Turns the output of a toy's clockwork into the rocking of its legs. Distances are along the shaft, outward from the motor case's face.

- Shaft: steel, with a 1 mm seat from 0.2 to 1.7 mm, whose knurl measures 1.1 mm over its crests, and a 1.2 mm shoulder behind it. It has 0.1 mm of end play each way. The far end of the shaft can be backed while something is pressed on.
- Driven piece: an ABS fork with a 2.2 mm slot, from 2.1 to 4.1 mm, with 0.2 mm of end play each way. It has to be moved by 1.9 mm each way from the shaft's axis.
- Torque: 0.7 N mm, or 1.3 when the spring is overwound.
- A child who forces the legs can push the fork about 0.4 mm beyond its stroke before a stop takes over.
- Speed: up to 17 turns a second, dry or lightly greased, for a yearly 200,000 toys.

Disc and pin are one acetal moulding, since acetal slides on the ABS fork without a roller. The disc is 6.2 mm across and 1.5 mm thick. It fills the shaft's seat, stops on the shoulder 0.2 mm off the case, and stands 0.4 mm clear of the fork, of which end play can take 0.3 mm.

Its bore is 0.98 mm, so the knurl bites. At 1.3 N mm that is 1.3 / 0.5 = 2.6 N at the bore's wall.

The pin is 2 mm thick, for 0.2 mm of play in the slot, and stands 1.9 mm off the axis. It ends 0.3 mm beyond the fork, with a tip chamfered by as much, so the slot is borne over its full 2 mm, or over 1.7 mm when end play draws the two apart. At mid-stroke the drive loads it with only 1.3 / 1.9 = 0.7 N. Toward the ends of the stroke the lever shrinks, and if the legs are held there, only friction limits the force. It acts on the pin's outer flank, 1.9 + 1 = 2.9 mm from the shaft's axis, and holds back least when greased: at a coefficient of 0.1 the force grows to 1.3 / (2.9 x 0.1) = 4.5 N. Even at the fork's far side, 2.4 mm from the disc, that bends the pin with 4.5 x 2.4 / 0.785 = 14 MPa, which acetal bears easily. The forced 0.4 mm is the harder case: it has to be taken up by play and by the give of shaft and fork, and needs a test.

The part in FreeCAD (millimetres):

```python
"""Crank. The shaft's axis is z; the motor case's face lies at z = -6.3, and outward from it is -z."""

import FreeCAD as App
import Part
from FreeCAD import Vector

SNUG = 0.02  # interference of a steel shaft in plastic, on the diameter
LEAD_IN = 0.3  # chamfer on pegs, shafts and the mouths of bores
LEG_X = 9.9
LEG_T = 3
FORK_T = 2
THROW, CRANK_PIN_D, CRANK_D, CRANK_T = 1.9, 2, 6.2, 1.5
CASE_HALF = 6.3
END_PLAY = 0.1  # at each end of a wheel
CRANK_SEAT_D = 1


def lead_in(at, d, face, way, size=LEAD_IN):
    """The countersink of a bore along z, which goes in from that face toward `way`."""
    return Part.makeCone(d / 2 + size, d / 2, size, Vector(*at, face), Vector(0, 0, way))


def pin(d, length, edge=LEAD_IN):
    part = Part.makeCylinder(d / 2, length)
    return part.makeChamfer(edge, [e for e in part.Edges if type(e.Curve) is Part.Circle])


CRANK_FACE = -CASE_HALF - 2 * END_PLAY - CRANK_T


def bore(at, d, mouth, end, size=LEAD_IN):
    """A bore along z, with a lead-in at its mouth."""
    way = 1 if end > mouth else -1
    hole = Part.makeCylinder(d / 2, abs(end - mouth), Vector(*at, mouth), Vector(0, 0, way))
    return hole.fuse(lead_in(at, d, mouth, way, size)).removeSplitter()


reach = LEG_X - LEG_T / 2 + FORK_T + 0.3
crank = Part.makeCylinder(CRANK_D / 2, CRANK_T, Vector(0, 0, CRANK_FACE))
crank = crank.fuse(pin(CRANK_PIN_D, reach + CRANK_FACE + CRANK_T / 2).translated(Vector(THROW, 0, -reach)))
crank = crank.cut(bore((0, 0), CRANK_SEAT_D - SNUG, CRANK_FACE + CRANK_T, CRANK_FACE, LEAD_IN / 6))

result = crank.removeSplitter()
Part.show(result)
```
